Inside the rear cover of a cap press, live mains tabs sit beside a pneumatic slider. A screen must part them, so that a loose mains lead can't reach the drive.

The screen mounts on the inner face of the cover's rear wall, which is earthed 1.5 mm steel. Take the inlet's centre on that face as datum: sideways towards the slider, forward into the machine, and up.

- The inlet's body reaches 13.6 mm to the side and 23.6 mm up and down. Its tabs end 30.5 mm forward. The supply leads on them run free for up to 100 mm, to a point 11 mm sideways, 36.5 mm forward and 8 mm up.
- The slider comes as near as 38 mm sideways. It and its link work between 26 mm below and 23 mm above the datum.
- A fixed pin blocks the way from 49.5 mm forward.
- The lid is 37 mm above and the cover's floor 47.5 mm below. Leads cross over the lowest 18 mm.

One per machine, 150 machines a year.

A single upright leaf between tabs and slider bars the straight way across, provided that it outreaches the tabs. It stands 47.5 mm forward from the wall, 17 mm past their tips and 2 mm short of the pin.

The leaf is 56 mm high, from 25 mm below the inlet's centre to 31 mm above. That covers the whole inlet body, and leaves 22.5 mm free over the floor, where the leads cross.

The leaf alone doesn't hold back a supply lead that has slipped off its tab. Such a lead has up to 100 mm free, and about 30 mm takes it round the leaf's front edge to the slider. So I ask the wiring's designer for a 2.5 mm wide cable tie that binds the leads together within 10 mm of their connectors, put on before the cover is closed: one that slips off then stays beside its neighbours.

The leaf's faces lie 31.5 and 33 mm from the inlet's centre. That keeps 5 mm from the slider at its nearest and leaves 18 mm beside the inlet's body for connectors.

I make it from 1.5 mm steel sheet, laser cut with one fold. The 17.5 mm flange is spot welded to the cover, which also earths the shield: a live lead that wears through its coat finds earth instead of the drive. The flange points towards the slider, so the room beside the inlet stays clear. Shield and cover are powder coated together.

The model, in OpenSCAD:

```openscad
// Inlet shield. x runs from the slider towards the inlet, y to the rear, z up.
// The origin lies on the inner face of the cover's rear wall, 33 mm from the
// inlet's centre towards the slider and 25 mm below it.
// REAR_COVER_Y (the wall's outer face), SHIELD_Y and SHIELD_Z are places in the machine.

$fn = 96;

COVER_T = 1.5;
REAR_COVER_Y = 188;
SHIELD_Y = 139;
SHIELD_Z = [343, 399];

// Points of an arc about c with radius r, from angle a to angle b.
function arc(c, r, a, b) =
    let (steps = ceil($fn * abs(b - a) / 360))
    [for (i = [0 : steps])
        let (w = a + (b - a) * i / steps)
        c + r * [cos(w), sin(w)]];

// The section of a sheet t thick, bent with the inside radius r:
// one leg down to y, the other out to x, the outer corner at (t, 0).
module folded(t, r, x, y) {
    bend = [-r, -r - t];
    polygon(concat(
        [[t, y]],
        arc(bend, r + t, 0, 90),
        [[x, 0], [x, -t]],
        arc(bend, r, 90, 0),
        [[0, y]]
    ));
}

linear_extrude(height = SHIELD_Z[1] - SHIELD_Z[0])
    folded(COVER_T, COVER_T, -16, SHIELD_Y - REAR_COVER_Y + COVER_T);
```
